This frame holds the moving parts of a three-pole switch in line. Datum: x from the blades' pivot axis, y from the middle, z from the housing's floor; mm.

- Floor screws: M5 at (−32, 20), (10, 20), (49, ±28.5), in collars 6.5 across and 1.3 high. They also clamp a moulded base, 123 wide, on top of the frame.
- A bail pivots on 8 mm rivets at x 0, z 31.5. Its outer faces lie at y ±71.6.
- Four buffers, 22 across and 10 long, stop the bail at x ±23, z 51.8. Each sits on an 8 mm pin, whose 6 mm tail is riveted into the frame.
- A bridge plate lies at z 84, with M4 screws at (±20, ±85). A jammed switch pushes it with about 770 N along x and 400 N along y.
- An earth lug, 17.5 wide, is screwed down at (77, −64) in the same kind of collar. It must not turn, and must bond to the frame.
- Housing walls: y ±93.5.
- Dry, indoors; 3,000 a year.

Pivot, buffers and bridge must keep their places to each other, so one piece carries them all: a channel of 1.9 mm DC01 steel, laser cut, bent and zinc plated. The zinc leaves the earth lug a conducting seat.

The sides stand with their inner faces at y ±75, outside the bail. Their tops turn outward to y ±92.5 and take clinch nuts for the bridge. Each side is 64 mm wide at the top and spreads toward the floor. Along x, the push gives 770 × 84 / 2 = 32,300 N·mm over 1,300 mm³, about 25 MPa. Across, 200 N a side at 42 mm bends the thin sheet to about 220 MPa, so a jam must be tested.

The floor's holes are 7.2 mm, to clear the collars, which end below the sheet's top face.

One side runs on to the earth lug. A small ear bent up opposite it leaves a flat 18.2 mm wide, so the lug cannot turn.

The part in CadQuery (millimetres):

```python
"""Chassis. A channel under the switch base; its sides carry bail, buffers and bridge, and spread toward the floor against the push of a jammed switch.
The earth lug's screw bonds it, and that lug lies between a side and an ear, so it can't turn.
Here x runs from the housing's end, and the blades' pivot lies at x 186. z = 0 is the housing's floor, but PIVOT_Z and BRIDGE_Z count from the housing's outer face, 1.52 lower."""

from math import cos, radians, sin
import cadquery as cq

G16 = 1.52
G14 = 1.9
PLAY = 0.2
END_PLAY = 0.4
WIDTH = 190
FIX_Y = 28.5
SWITCH_FIXINGS = [(154, 20), (196, 20), (235, -FIX_Y), (235, FIX_Y)]
EARTH = (263, -64)
CLINCH_HOLE = {4: 5.4, 5: 6.4}
PIVOT_X = 186
PIVOT_Z = 33
THROW = 40
LUG_L = 24.5
ROD = 7.938
BAIL_Y = 70
LEG_Y, LEG_W, BRIDGE_Z = 75, 64, 85.5
BUFFER_D = 22
BUFFER_R = 27
BUFFER_SET = 0.3
BRIDGE_SCREWS = [(x, y) for x in (-20, 20) for y in (-85, 85)]
BAIL_RIVET_STEPS = [(8, LEG_Y + G14 + END_PLAY - BAIL_Y - 0.2 * ROD), (11.112, 2)]
BUFFER_PIN_TAIL = (6, G14)


def polar(r, angle):
    return r * cos(radians(angle)), r * sin(radians(angle))


BUFFER = cq.Vector(*polar(BUFFER_R, 90 - THROW / 2)) + cq.Vector(
    *polar((ROD + BUFFER_D) / 2 - BUFFER_SET, -THROW / 2)
)  # x and z from the pivot


def flange(a, b, t, height, lip=0):
    """A flange bent up to the right of the edge a-b of a plate on z = 0, with an outward lip if given; inner radii of one thickness."""
    along = cq.Vector(*b) - cq.Vector(*a)
    plane = cq.Plane(origin=(a[0], a[1], 0), xDir=along.cross(cq.Vector(0, 0, 1)), normal=along * -1)
    section = (
        cq.Workplane(plane)
        .moveTo(-1, 0)
        .lineTo(0, 0)
        .tangentArcPoint((2 * t, 2 * t), relative=False)
    )
    if lip:
        section = (
            section.lineTo(2 * t, height - 2 * t)
            .tangentArcPoint((3 * t, height - t), relative=False)
            .lineTo(t + lip, height - t)
            .lineTo(t + lip, height)
            .lineTo(3 * t, height)
            .tangentArcPoint((t, height - 2 * t), relative=False)
        )
    else:
        section = section.lineTo(2 * t, height).lineTo(t, height)
    return (
        section.lineTo(t, 2 * t)
        .tangentArcPoint((0, t), relative=False)
        .lineTo(-1, t)
        .close()
        .extrude(-along.Length)
    )


edge, top, low = LEG_Y - G14, BRIDGE_Z - G16, 11
start, left, right, end, far = 136, PIVOT_X - LEG_W / 2, PIVOT_X + LEG_W / 2, 245, EARTH[0] + LUG_L
tongue = 2 * EARTH[1] + edge

chassis = (
    cq.Workplane("XY")
    .polyline([(start, -edge), (far, -edge), (far, tongue), (end, tongue), (end, edge), (start, edge)])
    .close()
    .pushPoints([*SWITCH_FIXINGS, EARTH])
    .circle(3.6)
    .extrude(G14)
    .union(flange((start, -edge), (far, -edge), G14, top, lip=17.5))
    .union(flange((end, edge), (start, edge), G14, top, lip=17.5))
)

side_cuts = (
    cq.Workplane("XZ")
    .polyline([(start, low), (left, top - 8), (left, top), (start, top)])
    .close()
    .polyline([(end, low), (far, low), (far, top), (right, top), (right, top - 8)])
    .close()
    .extrude(WIDTH / 2, both=True)
)
chassis = chassis.cut(side_cuts).union(flange((far, tongue), (EARTH[0] + 11, tongue), G14, low))

pivot = cq.Workplane("XZ", origin=(PIVOT_X, 0, PIVOT_Z - G16))
bail_holes = pivot.circle((BAIL_RIVET_STEPS[0][0] + PLAY) / 2).extrude(WIDTH / 2, both=True)
buffer_holes = (
    cq.Workplane("XZ", origin=(PIVOT_X, 0, PIVOT_Z - G16))
    .pushPoints([(-BUFFER.x, BUFFER.y), (BUFFER.x, BUFFER.y)])
    .circle(BUFFER_PIN_TAIL[0] / 2 + 0.05)
    .extrude(WIDTH / 2, both=True)
)
bridge_holes = (
    cq.Workplane("XY")
    .pushPoints([(PIVOT_X + x, y) for x, y in BRIDGE_SCREWS])
    .circle(CLINCH_HOLE[4] / 2)
    .extrude(BRIDGE_Z)
)

result = chassis.cut(bail_holes).cut(buffer_holes).cut(bridge_holes)
```
